- Lies between a drone's main plate and the battery strapped beneath it. It must keep the pack from sliding and from resting on screw heads.
- Datum: the craft's centre axis, x toward the tail.
- Plate's underside: 23 mm wide from x = -12.4 to 18.4, arm roots included, then a tail 8 mm wide to x = 37.5. Ahead of that it is 19 mm wide, with an opening that ends at x = -12.3.
- Flush screw heads, 4.5 mm across, at (±8, ±8) and (28, 0).
- The strap, 12 mm wide and 1.2 mm thick, passes through two slots along x, 2.2 mm wide, centred on y = ±3.6, from x = -10.1 to 16.1. It must slide along them. Below the plate it runs outward between pad and pack.
- Pack: 60 x 26 mm, 57 g, its middle near x = 20. It pulls on the strap with 2.3 N at full thrust.
- 2,000 a year.

The pack hangs in its strap, so the pad's work is grip and spring rather than carrying weight. Self-adhesive foam does both where the strap presses on it, and a steel-rule die cuts outline and slots in one stroke.

It is 2 mm thick. I expect the strap to squeeze it by about a third, which keeps tension on the pack and leaves foam over the screw heads.

The pad does not grip the pack itself, though. Under the strap, 1.3 mm of foam and 1.2 mm of strap hold the pack 2.5 mm below the plate, so it misses the foam beside the strap by 0.5 mm. The foam holds the strap, and the strap must hold the pack: a plain one may let it slide, so I ask the strap's designer for one with a rubber-coated inner face. It stays 12 mm wide and 1.2 mm thick, coating included, which leaves it 1 mm to spare in the pad's slots.

The outline stays 0.3 mm inside the plate's sides, so no edge hangs over to peel. It is 22.4 mm wide under the body, then narrows to 7.4 mm on the tail and runs to x = 32, past the rear screw head.

The plate's two slots are repeated in the foam, so the strap can slide its full way. That leaves a 5 mm strip between them, tied to the rest at both ends. Corners are rounded to 1 mm.

The model, in FreeCAD:

```python
"""Battery pad."""

import FreeCAD as App
import Part
from FreeCAD import Vector

STRAP_SLOT_X, STRAP_SLOT_Y, STRAP_SLOT_W = (-9, 15), 3.6, 2.2  # the strap slides aft in them, to trim the craft
FOAM_T, FOAM_R = 2, 1  # the strapped pack squeezes the pad by a third
FOAM_HALF = [(-12.2, 9.2), (-7, 11.2), (18.2, 11.2), (18.2, 3.7), (32, 3.7)]  # one side of its outline


def strap_slots():
    slots = []
    x0, x1 = STRAP_SLOT_X
    r = STRAP_SLOT_W / 2
    for side in (1, -1):
        y = side * STRAP_SLOT_Y
        edges = [
            Part.LineSegment(Vector(x0, y - r, 0), Vector(x1, y - r, 0)).toShape(),
            Part.Arc(Vector(x1, y - r, 0), Vector(x1 + r, y, 0), Vector(x1, y + r, 0)).toShape(),
            Part.LineSegment(Vector(x1, y + r, 0), Vector(x0, y + r, 0)).toShape(),
            Part.Arc(Vector(x0, y + r, 0), Vector(x0 - r, y, 0), Vector(x0, y - r, 0)).toShape(),
        ]
        slots.append(Part.Face(Part.Wire(edges)).extrude(Vector(0, 0, FOAM_T)))
    return slots


def foam_outline():
    return [(x, -y) for x, y in FOAM_HALF] + FOAM_HALF[::-1]


points = [Vector(x, y, 0) for x, y in foam_outline()]
outline = Part.Face(Part.makePolygon(points + points[:1]))
pad = outline.extrude(Vector(0, 0, FOAM_T))
pad = pad.makeFillet(FOAM_R, [e for e in pad.Edges if e.BoundBox.ZLength > FOAM_T / 2])
for slot in strap_slots():
    pad = pad.cut(slot)

result = pad
Part.show(result)
```
